This contact joins two AA cells in series at the rear wall of a robot's battery bay. 20,000 a year.

Take the point midway between the cells, on the wall, at the height of their axes. The axes are 7.5 mm left and right, and the ceiling is 7.8 mm up. The contact slides up from below into a groove 27.8 mm wide and 1.0 mm deep, open 4.4 mm down. Lips cover the groove from 11.9 mm either side outward. A tapered ABS key, 1.5 mm wide at the ceiling, hangs 5.1 mm down at the middle. Deck screws, 2.2 mm thick, may come 2 mm below the ceiling above each cell axis, right at the wall.

The left cell's plus cap, 5.5 mm across, must stop 2.0 mm from the wall. The right cell's minus end needs a conical spring: 0.5 mm wire, base coil 7.7 mm across, other coils 6.1. The contact carries the spring, 5.7 N and 3.2 A, and must stay put when the cells are out.

A flat plate can do all of this, so I stamp it from 0.4 mm DC01 steel in a progressive die and nickel plate it. It is 27.4 mm wide, for 0.2 mm of play each side.

A slit at the middle, 1.4 mm wide and 5.5 mm deep, wedges on the thicker key and holds the plate up. Two lanced barbs near the ends press on the lips and keep the plate back against the wall. They are soft and don't lock it.

On the left a button is embossed 1.6 mm high; with the strip that makes the 2.0 mm. Its top is 3.6 mm across, to meet the plus cap. On the right, four lanced tabs fold inward over the spring's wide base coil. The narrower coils leave room for a tube punch to fold them.

Two notches in the top edge, 3.4 mm wide and 2.5 mm deep, clear the deck screws. Corners are rounded for the die.

The model, in CadQuery:

```python
"""Rear link."""

from math import copysign, cos, radians, sin
import cadquery as cq

LANE = 15
CEILING = 21.7
CELL_Z = 13.9
WINDOW_Z = 9.5
STRIP, CONTACT_LOW, CORNER_R = 0.4, CELL_Z - WINDOW_Z, 0.6
REAR_LINK_W = 27.4
REAR_SLIT = (1.4, 5.5)
SCREW_RELIEF = (3.4, 2.5)
BUTTON_D = 3.6
BUTTON_H = 1.6
CLINCH_W, CLINCH_L, CLINCH_AT, CLINCH_H, CLINCH_ANGLES = 1.2, 1.7, 3.25, 0.87, (45, 135, 225, 315)
SPUR_W = 1.1
SPUR_L = 2.1
SPUR_IN = 1.05
LINK_SPUR_Y = 5
SPUR_RISE = 25  # degrees: as stamped, a barb stands 0.2 higher than its slot is wide


def link_outline(width, slit, relief=None):
    """Corners as (x, y, radius); the slit grips a key, so that the link fits one seat only, and the reliefs clear screws in the deck."""
    top = CEILING - CELL_Z
    right = [(width / 2, -CONTACT_LOW, CORNER_R), (width / 2, top, 2 * CORNER_R)]
    if relief:
        right += [(LANE / 2 + side * relief[0] / 2, top - down * relief[1], CORNER_R) for side, down in ((1, 0), (1, 1), (-1, 1), (-1, 0))]
    right += [(slit[0] / 2, top, CORNER_R), (slit[0] / 2, top - slit[1], CORNER_R)]
    return right + [(-x, y, r) for x, y, r in reversed(right)]


def spurs(width, y, way):
    """Two barbs as (x, y, angle), sloped for a plate that is pushed up (1) or down (-1)."""
    return [(side * (width / 2 - SPUR_IN), y, 90 + 90 * way) for side in (-1, 1)]


def clinches(x):
    """The four tabs that cage a spring's base coil, as (x, y, angle); a tube that passes over the live coils folds them."""
    return [(x + CLINCH_AT * cos(radians(a)), CLINCH_AT * sin(radians(a)), a + 90) for a in CLINCH_ANGLES]


REAR_LINK = dict(corners=link_outline(REAR_LINK_W, REAR_SLIT, SCREW_RELIEF), barbs=spurs(REAR_LINK_W, LINK_SPUR_Y, 1), buttons=[-LANE / 2], tabs=clinches(LANE / 2))


def lance(width, length, *legs):
    """A tab raised from a slot of that size, rooted at -y; its legs are (length, slope)."""
    y, z, heading = -length / 2, STRIP / 2, 0
    upper, lower = [(y - 2 * STRIP, STRIP)], [(y - 2 * STRIP, 0)]
    bends = []
    for leg, slope in legs:
        turn, mitre = radians(slope - heading), radians(slope + heading) / 2
        reach = STRIP / 2 / cos(turn / 2)
        dy, dz = -reach * sin(mitre), reach * cos(mitre)
        upper.append((y + dy, z + dz))
        lower.append((y - dy, z - dz))
        inward = copysign(STRIP / 2, turn)
        bends += [(*upper[-1], STRIP - inward), (*lower[-1], STRIP + inward)]
        y += leg * cos(radians(slope))
        z += leg * sin(radians(slope))
        heading = slope
    dy, dz = -STRIP / 2 * sin(radians(heading)), STRIP / 2 * cos(radians(heading))
    upper.append((y + dy, z + dz))
    lower.append((y - dy, z - dz))

    tab = cq.Workplane("YZ").polyline(upper + lower[::-1]).close().extrude(width / 2, both=True)
    for y, z, r in bends:
        tab = tab.edges("|X").edges(cq.selectors.NearestToPointSelector((0, y, z))).fillet(r)
    return tab


def contact(corners, barbs, buttons=(), tabs=(), clinched=True):
    """A stamped contact, its back on z = 0; its tabs stand upright until the spring is in."""
    barb = lance(SPUR_W, SPUR_L, (SPUR_L, SPUR_RISE))
    clinch = lance(CLINCH_W, CLINCH_L, *([(CLINCH_H, 90), (CLINCH_L - CLINCH_H, 0)] if clinched else [(CLINCH_L, 90)]))
    plate = cq.Workplane("XY").polyline([corner[:2] for corner in corners]).close().extrude(STRIP)
    for x, y, r in corners:
        plate = plate.edges("|Z").edges(cq.selectors.NearestToPointSelector((x, y, STRIP / 2))).fillet(r)
    for x in buttons:
        button = cq.Workplane(obj=cq.Solid.makeCone(BUTTON_D / 2 + BUTTON_H, BUTTON_D / 2, BUTTON_H))
        plate = plate.union(button.translate((x, 0, STRIP))).cut(button.translate((x, 0, 0)))
    for places, tab, width, length in ((barbs, barb, SPUR_W, SPUR_L), (tabs, clinch, CLINCH_W, CLINCH_L)):
        slot = cq.Workplane("XY").box(width, length, 2 * STRIP)
        for x, y, angle in places:
            plate = plate.cut(slot.rotate((0, 0, 0), (0, 0, 1), angle).translate((x, y, 0)))
            plate = plate.union(tab.rotate((0, 0, 0), (0, 0, 1), angle).translate((x, y, 0)))
    return plate


result = contact(**REAR_LINK)
```
